- Holds one end of a folding carrying handle on the wall of a portable instrument. Two per handle, two handles: 1,200 a year.
- Datum: the wall's outer face, on the post's axis.
- Wall 2 mm and backing plate 3 mm, both with a 6.6 mm hole; inside, an M6 lock nut 7 mm high.
- Handle: 8 mm round rod, drilled 3.3 mm, turning on a 3 x 16 mm spring pin 13 mm out from the wall. Its tail ends 8 mm beyond the pivot and points up when the handle hangs.
- The handle must hang flat along the wall, and stop square to it when lifted.
- Load: 135 N upwards on this post, 44 mm beyond the pivot.
- Rain and wet hands.

The post has to be pivot and stop at once. I turn it from 303 stainless bar, 16 mm across and 19 mm high, with an M6 stud 14 mm long, and mill a fork 8.4 mm wide for the rod. The fork's floor is 9 mm from the wall, so the hanging rod lies on it.

On the upper side a pocket goes down to 3.8 mm, which lets the tail swing in towards the wall. The pocket ends 4 mm below the pivot axis. There the tail meets solid metal just as the handle stands square. The load's 5.9 N·m presses on that ledge with 740 to 1,490 N, depending on where between 8 and 4 mm from the pivot it bears.

At the wall the moment is 135 × 57 = 7.7 N·m. The post's edge, 8 mm from the axis, turns it into 960 N in the stud: 58 MPa at its 4.6 mm neck.

CAD program (CadQuery, mm):

```python
"""Handle post. A fork with a ledge in its lower side: the handle's tail meets it when the handle stands square to the wall.

Z points out from the wall's outer face, and X points up as the post is fitted.
"""

import cadquery as cq

HANDLE_D = 8
HANDLE_TAIL = 8
POST_D, POST_H, POST_STUD, PIVOT = 16, 19, 14, 13


def post_blank():
    r = POST_D / 2
    outline = [
        (0, -POST_STUD),
        (2.3, -POST_STUD),
        (3, 0.7 - POST_STUD),
        (3, -2),
        (2.3, -2),
        (2.3, 0),
        (r, 0),
        (r, POST_H - 2.5),
        (r - 2.5, POST_H),
        (0, POST_H),
    ]
    return cq.Workplane("XZ").polyline(outline).close().revolve(360, (0, 0, 0), (0, 1, 0))


w, ledge = HANDLE_D + 0.4, PIVOT - HANDLE_D / 2

fork = cq.Workplane("XY", origin=(0, 0, ledge)).rect(2 * POST_D, w).extrude(POST_H)
tail = (
    cq.Workplane("XY", origin=(POST_D - HANDLE_D / 2, 0, ledge))
    .slot2D(2 * POST_D, w)
    .extrude(HANDLE_D / 2 - HANDLE_TAIL - 1.2)
)
pivot = cq.Workplane("XZ", origin=(0, 0, PIVOT)).circle(3 / 2).extrude(POST_D, both=True)

result = post_blank().cut(fork).cut(tail).cut(pivot)
```
